- Job: lets people watch a scanning robot through the steel wall of its enclosure, and keeps them out.
- Datum: the wall panel's middle and the floor.
- Opening: 660 mm wide, from 520 to 1,960 mm high, in 2 mm steel sheet.
- The pane goes on the machine side. Ten 4.5 mm holes for M4 screws are in the sheet: at ±341 mm, at heights 509, 996, 1,484 and 1,971 mm, and at the middle of the top and bottom rows. Locking nuts with 10 mm flanges hold the pane from the machine side.
- Room: folded panel edges 379 mm either side of the middle, with lips turned in to 356 mm on the machine side; a cable duct whose top is at 480 mm.
- Hall temperature 10 to 40 °C, fitted at about 20 °C. People lean on it, and trolleys bump the wall.
- Number: 160 a year.

The pane must stay in one piece when struck, which rules out plain glass. I use 4 mm polycarbonate, routed from flat sheet.

It measures 704 × 1,484 mm, which is 22 mm of overlap on each side of the opening. That leaves 11 mm from the screw centres to the pane's edge. It stays 27 mm clear of the folded edges and 18 mm above the duct. Going in, it passes between the lips with 4 mm to spare on each side.

Polycarbonate grows more than steel, by about 0.053 mm per metre and degree. From the middle to a corner screw is 807 mm, so warming by 20 °C moves the pane 0.86 mm against the sheet. The holes are therefore 6 mm for M4 screws, which gives 1 mm of play all round. Tight holes would make the pane buckle or crack at the screws. So would tight nuts: run them up only until they touch the pane, and their locking inserts keep them there. With the pane moved by the full 1 mm, their flanges still cover the holes by 1 mm.

Corners are rounded to 6 mm.

The model, in FreeCAD:

```python
"""Window pane, drawn lying flat: x runs from the wall panel's middle, y is the height above the floor, and z goes through the thickness."""

import FreeCAD as App
import Part
from FreeCAD import Vector


def grid(us, vs):
    return [(u, v) for u in us for v in vs]


def spaced(first, last, count):
    return [first + (last - first) * k / (count - 1) for k in range(count)]


WINDOW = (-330, 330, 520, 1960)
PANE_HOLES = grid((-341, 341), spaced(509, 1971, 4)) + [(0, 509), (0, 1971)]


def disc(d, height, spots):
    return [Part.makeCylinder(d / 2, height, Vector(x, y, 0)) for x, y in spots]


def rect(u0, u1, v0, v1, height, r):
    box = Part.makeBox(u1 - u0, v1 - v0, height, Vector(u0, v0, 0))
    corners = [e for e in box.Edges if e.BoundBox.ZLength > height / 2]
    return box.makeFillet(r, corners)


pane = rect(WINDOW[0] - 22, WINDOW[1] + 22, WINDOW[2] - 22, WINDOW[3] + 22, 4, r=6)
result = pane.cut(disc(6, 4, PANE_HOLES))
Part.show(result)
```
